Design the closed end of a round steel basket that protects the net bag of a greenhouse moth trap.

- It fits inside the basket's rolled shell, flush with its rear edge. The shell is 0.6 mm stainless steel with an inside radius of 147.4 mm, and is joined to this part all round.
- Air from the bag leaves through it: at least 35% of its area should be open.
- Openings of 20 mm at most keep hands and plant stems off the net.
- The bag's end hangs 51 mm in front of it. If the bag slips, the part carries 5 N of catch, and about 5 N of air pressure.
- The basket is taken off and handled daily, and is washed. Low weight counts, because it sits at the far end of a tilting duct.
- 300 a year.

The loads are tiny, about 10 N in all, so weight decides: a flat disc of 0.6 mm stainless 304, the same as the shell, which welds to it without trouble and needs no coat.

Its radius is 147.3 mm, 0.1 mm less than the shell's bore, so the shell can be drawn close round it for welding. It carries 129 square holes of 15 mm at 20 mm pitch, which opens 43% of the disc and leaves bars 5 mm wide. I stop the pattern where the hole centres reach 127 mm from the middle. That leaves a plain border at least 11 mm wide, so the weld runs along whole metal.

A laser cuts disc and holes in one go. The holes stand in straight rows, so one short routine repeats along each, and no punch tool is needed for a round pattern.

CAD program (build123d, mm):

```python
"""Basket end, a flat disc with square holes. z = 0 is its front face, toward the bag; its rear face lies flush with the shell's edge."""

import math
from build123d import *

FLANGE_PLAY = 0.1  # a shell is sprung to its flange or end before its seam is closed
BASKET_R = 148
BASKET_T = 0.6
HOLE_SIDE = 15
HOLE_PITCH = 20
END_FIELD_R = 127
END_HOLES = [(i * HOLE_PITCH, j * HOLE_PITCH) for j in range(-7, 8) for i in range(-7, 8) if math.hypot(i, j) * HOLE_PITCH <= END_FIELD_R]
BASKET_END_R = BASKET_R - BASKET_T - FLANGE_PLAY

with BuildPart() as part:
    with BuildSketch():
        Circle(BASKET_END_R)
        with Locations(*END_HOLES):
            Rectangle(HOLE_SIDE, HOLE_SIDE, mode=Mode.SUBTRACT)
    extrude(amount=BASKET_T)

result = part.part
```
